The front half of a robot-shaped toy radio's case carries speaker, board, head and arms, 100,000 a year; heights are from the floor, x leftward from the mid-plane, depths forward from the seam. The rear half brings a 0.65 mm lip and 2.6 mm screws at x ±15, height 137 and x ±13, height 49.7, to faces 15.5 deep, where a board rests, screwed at x ±34, height 66 and x 6, height 129; a 57 mm speaker and a 69.4 mm grille with four tabs centre on height 97.8. A 3 mm lamp sits at x -32, height 129, and the board has 2.4 mm locating holes at x ±34, height 109.5. Arm pegs lie in the seam at height 125.3, 14 mm at the side walls and 11 mm at x ±22, with 15.1 mm rubber rings at x ±27, and the head turns 60 degrees each way on a face at height 152.5, about an axis 6.4 deep, under 67 N pulls and a 1 N m twist. A 4 mm spring and a 2.6 mm screw hold the head's 1.8 mm floor down; a stop lug 44 degrees wide hangs from it at the front, 10.5 mm from the axis.

Most neighbours come in from the seam, so one ABS moulding drawn forward can form nearly all their seats. Walls are 1.5 mm with 1 degree of draft; the neck on the roof needs its own slide, and the pads under the feet need another.

The side walls grow to 2.5 mm at the pegs, and ribs at x ±22 carry the inner ends. Forks 14.5 mm wide squeeze the rubber rings by 0.3 mm a side, which holds the arms' pose. Their cheeks reach 4.5 mm past the seam, so the arms stay in while the case is open.

The head rides on a ring 28.4 mm across round a 5.2 mm post with a 2 mm pilot. A 67 N pull on the post, less the screw's 2.6 mm, is about 4 MPa. Four ribs under the roof spread that pull. Two spokes tie the post to the ring and stop the head.

The grille sits in a well 3.6 mm deep, with slots for its tabs. A ring behind the well centres the speaker.

CAD program (FreeCAD, mm):

```python
"""Front shell. x runs to the robot's left, y to its back and z up from the floor; the seam is at y = 0, so depths forward are negative y."""

import FreeCAD as App
import Part
from FreeCAD import Vector
from math import copysign, hypot, radians, tan

WALL, RIB, EDGE_R = 1.5, 1, 1
DRAFT, PIN_DRAFT = 1, 0.5
TORSO_X, TORSO_Z0, TORSO_Z1 = 42.3, 57.3, 146
WAIST_X = 28.2
BASE_X, BASE_Z0, BASE_Z1 = 33.9, 6, 42
FOOT_X0, FOOT_X1, FOOT_Z0, FOOT_Z1 = 35, 55.3, 1.8, 22.3
LIP_T = 0.65
LIP_H = 1.5
LIP_PLAY = 0.15
CHEST_Y, WAIST_Y, BASE_Y, PLATE_Y = -39.5, -29, -33.8, -35.5
BEVEL_Y, BEVEL_Z = -30.5, 140.8
PLATE_Z0, PLATE_Z1 = 27, 28.2
KNEE_Y, KNEE_Z, KNEE_R, TOE_Y, TOE_Z = -23.5, 21.7, 6, -48, 6
PAD_X, PAD_W, PAD_L = 45.3, 6.5, 4
STUD_X, STUD_Z, STUD_D, STUD_H = 20.6, 49.7, 9.2, 3.2
PANEL_Y, PANEL_Z0, PANEL_Z1, PANEL_DEPTH = -23.5, 70.6, 131.2, 0.4
FLASH_X, FLASH_Z0, FLASH_Z1, FLASH_LINE, FLASH_H = 39.2, 135.4, 140.6, 1, 0.5
FLASH_TOP_X, FLASH_W, FLASH_SLANT = 25, 7, 45.5
GRILLE_Z, WELL_D, WELL_DEPTH, MOUTH_D = 97.8, 70, 3.6, 54
LAMP_X, LAMP_Z, LAMP_CUP_D = -32, 129, 5
LAMP_SEAT_Y = CHEST_Y + 4.5
NECK_Y, NECK_D, NECK_Z = -6.4, 28.4, 152.5
ROOF_RIBS, ROOF_RIB_Z, ROOF_RIB_Y = (-9, -3, 3, 9), 133.5, -2.5  # they carry a pull on the head
PILOT_D = 2
BOSS_D = 5.2
BOSS_Y = -15.5
CASE_SCREWS = [(-15, 137), (15, 137), (-13, STUD_Z), (13, STUD_Z)]
GRILLE_D = 69.4
TAB_W = 4
HEAD_WALL = 1.7
HEAD_TURN = 60
PIVOT_D = 5.2
PIVOT_ROOT_D = 7.4
HEAD_FLOOR = 1.8
STOP_R = 10.5
STOP_T = 2.6
STOP_ANGLE = 44
SPOKE_T = 2.4
SPRING_L = 4
SPRING_Z = NECK_Z + HEAD_FLOOR
PIVOT_Z = SPRING_Z + SPRING_L
SHOULDER_Z = 125.3
PEG_D = 14
SPIGOT_D = 11
PEG_PLAY = 0.2
FLANGE_D = 18
SEAT_T = 2.5
CRADLE_X = 22
CRADLE_T = 1.6
CRADLE_Y = -3.4
CRADLE_Z0 = 118
RING_X = 27
FORK_W, FORK_CHEEK, FORK_Y = 14.5, 3.5, 4.5
SEAT_X, FORK_Z0 = TORSO_X - SEAT_T, SHOULDER_Z - FORK_W / 2 - FORK_CHEEK
BOARD_T = 1.2
NOTCH_X = 19
NOTCH_Z = 113.5
BOARD_SCREWS = [(34, 66), (-34, 66), (6, 129)]
BOARD_PINS = [(-34, 109.5), (34, 109.5)]
BOARD_PIN_D = 2
BOARD_REST, POST_D = (8, 63.7), 3.6  # a post that backs the board beside the speaker's socket
BOARD_TOP_Y = BOSS_Y + BOARD_T
SPEAKER_D = 57
SPEAKER_Y = CHEST_Y + WELL_DEPTH + WALL


def slab(x0, x1, z0, z1, y0, y1, draft=DRAFT):
    """A block that has these sizes at y0 and narrows toward y1."""
    x0, x1 = sorted((x0, x1))
    i = abs(y1 - y0) * tan(radians(draft))
    low, high = (x0, x1, z0, z1), (x0 + i, x1 - i, z0 + i, z1 - i)
    if y0 > y1:
        low, high, y0, y1 = high, low, y1, y0
    return Part.makeWedge(low[0], y0, low[2], high[2], high[0], low[1], y1, low[3], high[3], high[1])


def post(x, z, d, y0, y1, flare=PIN_DRAFT):
    """A round post that is d across at y0 and widens toward y1."""
    length = abs(y1 - y0)
    base, direction = Vector(x, y0, z), Vector(0, copysign(1, y1 - y0), 0)
    if flare:
        return Part.makeCone(d / 2, d / 2 + length * tan(radians(flare)), length, base, direction)
    return Part.makeCylinder(d / 2, length, base, direction)


def rib(x0, x1, z0, z1, y0, y1):
    """A rib between two points of the front view, RIB thick at y0; it thickens toward y1."""
    dx, dz = (RIB / 2, 0) if x0 == x1 else (0, RIB / 2)
    return slab(x0 - dx, x1 + dx, z0 - dz, z1 + dz, y0, y1, -PIN_DRAFT)


def pilot(depth):
    """The cored hole for a tapping screw, with its lead-in, from the origin down z."""
    r = PILOT_D / 2
    return turned([(0, 0), (r + 0.3, 0), (r, -0.4), (r - depth * tan(radians(PIN_DRAFT)), -depth), (0, -depth)])


def polygon(points):
    """A flat face with these corners."""
    return Part.Face(Part.makePolygon(points + points[:1]))


def across(points, x0=-60, x1=60):
    """A side profile of (y, z) points, drawn from x0 to x1."""
    return polygon([Vector(x0, y, z) for y, z in points]).extrude(Vector(x1 - x0, 0, 0))


def frontal(points, y0, y1):
    """A front profile of (x, z) points, drawn from y0 to y1."""
    return polygon([Vector(x, y0, z) for x, z in points]).extrude(Vector(0, y1 - y0, 0))


def turned(points):
    """A body of revolution from (radius, height) points about z."""
    return polygon([Vector(r, 0, z) for r, z in points]).revolve(Vector(0, 0, 0), Vector(0, 0, 1), 360)


def softened(shape, *cuts, radius=EDGE_R):
    """The shape less the cuts, with all edges rounded but those that lie in the seam."""
    for cut in cuts:
        shape = shape.cut(cut).removeSplitter()
    if radius:
        shape = shape.makeFillet(radius, [e for e in shape.Edges if abs(e.CenterOfMass.y) > 0.01])
    return shape


def over_slope(y0, z0, y1, z1, inset, x0=-60, x1=60):
    """All that lies over the slope through two (y, z) points, lowered square to itself by inset."""
    rate = (z1 - z0) / (y1 - y0)
    drop = inset * hypot(1, rate)
    near, far = min(y0, y1) - 4, max(y0, y1) + 4
    top = max(z0, z1) + 8 + 4 * abs(rate)
    return across([(near, z0 + (near - y0) * rate - drop), (far, z0 + (far - y0) * rate - drop), (far, top), (near, top)], x0, x1)


def seam_band(inset, y):
    """The outline of the seam, drawn in by inset, from the seam to y."""
    i = inset
    half = [(FOOT_X0 + i, BASE_Z0 + i), (FOOT_X0 + i, FOOT_Z0 + i), (FOOT_X1 - i, FOOT_Z0 + i), (FOOT_X1 - i, FOOT_Z1 - i), (BASE_X - i, FOOT_Z1 - i),
            (BASE_X - i, BASE_Z1 - i), (WAIST_X - i, BASE_Z1 - i), (WAIST_X - i, TORSO_Z0 + i), (TORSO_X - i, TORSO_Z0 + i), (TORSO_X - i, TORSO_Z1 - i)]
    band = frontal(half + [(-x, z) for x, z in reversed(half)], 0, y)
    return band.makeFillet(0.5, [e for e in band.Edges if e.BoundBox.YLength > abs(y) / 2])


def shoulder_corners():
    """Where the lip and its rebate are left out, so that the seats keep their whole wall."""
    return [slab(side * NOTCH_X, side * (TORSO_X + 1), NOTCH_Z, TORSO_Z1 + 1, 1, -LIP_H - 1, 0) for side in (-1, 1)]


def toe(side, inset, radius):
    """The front of a foot with its web to the base; the instep blends into the top at the knee."""
    i = inset
    at_knee = lambda e: abs(e.CenterOfMass.y - KNEE_Y) < 3 and e.BoundBox.XLength > 5
    off_web = lambda point: abs(point.x) > FOOT_X0 + 5 or point.y < PLATE_Y - 1 or point.z < BASE_Z0 - 2
    foot = slab(side * (FOOT_X0 + i), side * (FOOT_X1 - i), FOOT_Z0 + i, FOOT_Z1 - i, 0, TOE_Y + 1.5 * i)
    web = slab(side * (BASE_X - 5), side * (FOOT_X0 + 5), BASE_Z0 + i, FOOT_Z1 - i, 0, PLATE_Y + i)
    foot = foot.fuse(web).removeSplitter()
    foot = foot.cut(over_slope(KNEE_Y, KNEE_Z, TOE_Y, TOE_Z, i)).removeSplitter()
    foot = foot.makeFillet(KNEE_R - i, [e for e in foot.Edges if at_knee(e)])
    if radius:
        foot = foot.makeFillet(radius, [e for e in foot.Edges if e.CenterOfMass.y < -0.01 and off_web(e.CenterOfMass) and not at_knee(e)])
    return foot


def front_form(inset):
    """Chest, waist, base and toes: the outside, or with inset the room within."""
    i, radius = inset, 0 if inset else EDGE_R
    step = across([(PLATE_Y - 1, PLATE_Z0 - i), (PLATE_Y + i, PLATE_Z0 - i), (BASE_Y + i, PLATE_Z1 - i), (BASE_Y + i, BASE_Z1 + 1), (PLATE_Y - 1, BASE_Z1 + 1)])
    bevel = over_slope(CHEST_Y, BEVEL_Z, BEVEL_Y, TORSO_Z1 + BEVEL_Y * tan(radians(DRAFT)), i)
    form = softened(slab(-TORSO_X + i, TORSO_X - i, TORSO_Z0 + i, TORSO_Z1 - i, 0, CHEST_Y + i), bevel, radius=radius)
    waist = softened(slab(-WAIST_X + i, WAIST_X - i, BASE_Z1 - 6, TORSO_Z0 + 6, 0, WAIST_Y + i), radius=radius / 2)
    base = softened(slab(-BASE_X + i, BASE_X - i, BASE_Z0 + i, BASE_Z1 - i, 0, PLATE_Y + i), step, radius=radius * 0.7)
    for part in [waist, base] + [toe(side, i, radius) for side in (-1, 1)]:
        form = form.fuse(part).removeSplitter()
    return form


def rounded_rectangle(x, y, z, width, length, r):
    """A level outline about (x, y, z) with round corners."""
    corners = ((1, 1, 0), (-1, 1, 90), (-1, -1, 180), (1, -1, 270))
    arcs = [Part.makeCircle(r, Vector(x + sx * (width / 2 - r), y + sy * (length / 2 - r), z), Vector(0, 0, 1), a, a + 90) for sx, sy, a in corners]
    lines = [Part.makeLine(a.Vertexes[-1].Point, b.Vertexes[0].Point) for a, b in zip(arcs, arcs[1:] + arcs[:1])]
    return Part.Wire([edge for pair in zip(arcs, lines) for edge in pair])


def sole_pads(y):
    """A small pad under each foot."""
    height = FOOT_Z0 + WALL
    grow = height * tan(radians(2))
    return [Part.makeLoft([rounded_rectangle(x, y, 0, PAD_W, PAD_L, 0.8),
                           rounded_rectangle(x, y, height, PAD_W + 2 * grow, PAD_L + 2 * grow, 0.8 + grow)], True, True) for x in (-PAD_X, PAD_X)]


def chest_flash():
    """The lightning flash in low relief: a framed bar along the top, and a band that runs down behind the grille."""
    run = 1 / tan(radians(FLASH_SLANT))
    slant = lambda x, z: (x + (z - FLASH_Z0) * run, z)
    low = lambda x: (-FLASH_X, FLASH_Z0 - (FLASH_X + x) / run)
    inner, outer = FLASH_TOP_X, FLASH_TOP_X + FLASH_W
    flash = frontal([(-FLASH_X, FLASH_Z0), slant(inner, FLASH_Z0), low(inner), low(outer + FLASH_LINE), slant(outer + FLASH_LINE, FLASH_Z1), (-FLASH_X, FLASH_Z1)],
                    CHEST_Y + 0.3, CHEST_Y - FLASH_H)
    z0, z1, x0 = FLASH_Z0 + FLASH_LINE, FLASH_Z1 - FLASH_LINE, FLASH_LINE - FLASH_X
    edge = inner + 1.4 * FLASH_LINE
    field = frontal([(x0, z0), slant(edge, z0), (x0, FLASH_Z0 - (edge - x0) / run), (x0, FLASH_Z0 - (outer - 0.4 - x0) / run), slant(outer - 0.4, z1), (x0, z1)],
                    CHEST_Y - 0.1, CHEST_Y - 0.1 - FLASH_H)
    return flash.cut(field)


def peg_seats():
    """Round seats for the arms' pegs, in the side walls and in the cradles."""
    return [Part.makeCylinder((diameter + PEG_PLAY) / 2, 4, Vector(side * x, 0, SHOULDER_Z), Vector(side, 0, 0))
            for x, diameter in ((SEAT_X - 0.5, PEG_D), (CRADLE_X - 2, SPIGOT_D)) for side in (-1, 1)]


def seat_pad(side, y):
    """Thickens the side wall at a peg, and gives the flange a square face to run on."""
    half = FLANGE_D / 2 + 0.5
    return slab(side * SEAT_X, side * (TORSO_X + 1), SHOULDER_Z - half, SHOULDER_Z + half, 0, y, -PIN_DRAFT)


def shoulder_rib(x, z0, z1, y0, y1, draft=-PIN_DRAFT, thick=CRADLE_T):
    return slab(x - thick / 2, x + thick / 2, z0, z1, y0, y1, draft)


def ring_fork(x):
    """The room in the fork that grips a peg's O-ring, open to the rib's edge at FORK_Y, where it is flared."""
    r = FORK_W / 2
    side = [(0, r), (FORK_Y - 1.5, r + 0.03), (FORK_Y + 1, r + 1.2)]
    points = [Vector(x - 2, y, SHOULDER_Z + z) for y, z in side] + [Vector(x - 2, y, SHOULDER_Z - z) for y, z in reversed(side)]
    arc = Part.Arc(points[-1], Vector(x - 2, -r, SHOULDER_Z), points[0]).toShape()
    lines = [Part.makeLine(a, b) for a, b in zip(points, points[1:])]
    return Part.Face(Part.Wire(lines + [arc])).extrude(Vector(4, 0, 0))


def neck():
    """The ring that the head rides on, and its pivot post. Two spokes between them stop the head, and a web braces the post."""
    root, r, step, foot = TORSO_Z1 - 0.6, NECK_D / 2, NECK_Z - 0.5, TORSO_Z1 + 0.7
    origin, up = Vector(0, 0, 0), Vector(0, 0, 1)
    turn = HEAD_TURN + STOP_ANGLE / 2 - 90
    left = across([(-1.2, root), (SPOKE_T + 1.2, root), (SPOKE_T + 1.2, foot - 1.2), (SPOKE_T, foot), (SPOKE_T - 0.1, step), (0.04, step), (-0.02, foot), (-1.2, foot - 1.2)], 0, r - HEAD_WALL / 2)
    right = left.mirror(origin, Vector(1, 0, 0))
    left.rotate(origin, up, turn)
    right.rotate(origin, up, -turn)
    ring = turned([(r - HEAD_WALL - 0.1, root), (r + 0.1, root), (r, NECK_Z - 0.3), (r - 0.3, NECK_Z), (r - HEAD_WALL + 0.3, NECK_Z), (r - HEAD_WALL, NECK_Z - 0.3)])
    pivot = turned([(0, root), (PIVOT_ROOT_D / 2, root), (PIVOT_D / 2 + 0.06, step), (PIVOT_D / 2, PIVOT_Z - 0.3), (PIVOT_D / 2 - 0.3, PIVOT_Z), (0, PIVOT_Z)])
    # The web is drawn lying down, then stood up about x
    web = slab(-HEAD_WALL / 2, HEAD_WALL / 2, HEAD_WALL / 2 - r, STOP_R - STOP_T, root, step)
    web.rotate(origin, Vector(1, 0, 0), 90)
    collar = left
    for part in (right, ring, pivot, web):
        collar = collar.fuse(part).removeSplitter()
    collar = collar.cut(slab(-r - 1, r + 1, root - 1, TORSO_Z1 + 0.1, -NECK_Y, r + 1, 0))
    return collar.translated(Vector(0, NECK_Y, 0))


def front_skin():
    """The front shell as seen from outside."""
    skin = front_form(0).fuse(chest_flash()).removeSplitter()
    for side in (-1, 1):
        stud = post(side * STUD_X, STUD_Z, STUD_D, WAIST_Y - STUD_H, WAIST_Y + 1, 2)
        skin = skin.fuse(stud.makeFillet(0.4, [e for e in stud.Edges if e.isClosed()]))
        face_x = TORSO_X - PANEL_DEPTH + (CHEST_Y - 1) * tan(radians(DRAFT))
        skin = skin.cut(slab(side * face_x, side * (TORSO_X + 4), PANEL_Z0, PANEL_Z1, CHEST_Y - 1, PANEL_Y))
    skin = skin.cut(post(0, GRILLE_Z, WELL_D, CHEST_Y + WELL_DEPTH, CHEST_Y - 1, 2))
    skin = skin.cut(post(LAMP_X, LAMP_Z, LAMP_CUP_D - 1.2, CHEST_Y + 2, CHEST_Y - 1, 16))
    return skin.removeSplitter()


def make_room():
    """All that is hollow behind the skin, less the bosses, posts and ribs that stand in it."""
    inside = CHEST_Y + 1
    room = seam_band(WALL - LIP_T - LIP_PLAY, -LIP_H - 0.2)  # rebate for the rear shell's lip
    for corner in shoulder_corners():
        room = room.cut(corner)
    room = room.fuse(front_form(WALL)).removeSplitter()
    for side in (-1, 1):
        room = room.fuse(post(side * STUD_X, STUD_Z, STUD_D - 2 * WALL, WAIST_Y - STUD_H + WALL, WAIST_Y + 3, 2))
    # Back of the grille's well, with a ring that centres the speaker
    room = room.cut(post(0, GRILLE_Z, WELL_D + 2 * WALL, SPEAKER_Y, inside, 2))
    room = room.cut(post(0, GRILLE_Z, SPEAKER_D + 0.7 + 2 * RIB, SPEAKER_Y + 2.5, inside))
    room = room.fuse(post(0, GRILLE_Z, SPEAKER_D + 0.5, SPEAKER_Y, SPEAKER_Y + 3, DRAFT)).removeSplitter()
    solids = [post(LAMP_X, LAMP_Z, 6, LAMP_SEAT_Y, inside, DRAFT)]
    # Bosses for the case screws and posts for the board
    for x, z in CASE_SCREWS + BOARD_SCREWS:
        solids.append(post(x, z, BOSS_D, BOSS_Y, inside))
    for x, z in BOARD_PINS + [BOARD_REST]:
        solids.append(post(x, z, POST_D, BOSS_Y, inside))
    for x, z in BOARD_PINS:
        solids.append(post(x, z, BOARD_PIN_D - 0.2, BOARD_TOP_Y + 0.8, BOSS_Y - 1, 2))
    # Ribs tie the board's lower posts to the side walls, carry the arms' pegs and brace the roof
    for x, z in BOARD_SCREWS[:2]:
        solids.append(rib(x, copysign(TORSO_X, x), z, z, BOSS_Y - 1.5, inside))
    for side in (-1, 1):
        solids.append(seat_pad(side, inside))
        solids.append(shoulder_rib(side * CRADLE_X, CRADLE_Z0, TORSO_Z1, CRADLE_Y - 0.2, inside))
        solids.append(shoulder_rib(side * RING_X, FORK_Z0, TORSO_Z1, 0, inside))
    gusset = across([(inside, ROOF_RIB_Z), (BEVEL_Y, ROOF_RIB_Z), (0, TORSO_Z1 - WALL - 3), (0, TORSO_Z1), (inside, TORSO_Z1)])
    for x in ROOF_RIBS:
        solids.append(rib(x, x, ROOF_RIB_Z - 1, TORSO_Z1, ROOF_RIB_Y, inside).common(gusset))
    for solid in solids:
        room = room.cut(solid)
    return room.removeSplitter()


def make_front_shell():
    shell = front_skin().cut(make_room())
    for side in (-1, 1):  # the forks' cheeks reach past the seam
        shell = shell.fuse(shoulder_rib(side * RING_X, FORK_Z0, 2 * SHOULDER_Z - FORK_Z0, 0, FORK_Y, DRAFT)).removeSplitter()
        shell = shell.cut(ring_fork(side * RING_X))
    for x, z in CASE_SCREWS + BOARD_SCREWS:
        floor = SPEAKER_Y if hypot(x, z - GRILLE_Z) < WELL_D / 2 else (CHEST_Y if z > TORSO_Z0 else WAIST_Y) + WALL
        hole = pilot(BOSS_Y - floor)
        hole.Placement = App.Placement(Vector(x, BOSS_Y, z), App.Rotation(Vector(0, 0, 1), Vector(0, 1, 0)))
        shell = shell.cut(hole)
    shell = shell.cut(post(0, GRILLE_Z, MOUTH_D, CHEST_Y, SPEAKER_Y + 1, DRAFT))
    shell = shell.cut(post(LAMP_X, LAMP_Z, 3.2, CHEST_Y, LAMP_SEAT_Y + 1, 0))  # seat for a 3 mm LED
    r, slot_y = GRILLE_D / 2 - 0.6, CHEST_Y + WELL_DEPTH
    for x, z in ((r, 0), (0, r), (-r, 0), (0, -r)):  # slots for the grille's tabs
        width, height = (1.6, TAB_W + 0.8) if x else (TAB_W + 0.8, 1.6)
        shell = shell.cut(slab(x - width / 2, x + width / 2, GRILLE_Z + z - height / 2, GRILLE_Z + z + height / 2, slot_y, slot_y + WALL + 1, 0))
    for seat in peg_seats():
        shell = shell.cut(seat)
    for pad in sole_pads(TOE_Y + PAD_L / 2 + 0.4):
        shell = shell.fuse(pad)
    shell = shell.fuse(neck()).removeSplitter()
    shell = shell.cut(pilot(PIVOT_Z - TORSO_Z1).translated(Vector(0, NECK_Y, PIVOT_Z)))
    return shell.removeSplitter()


result = make_front_shell()
Part.show(result)
```
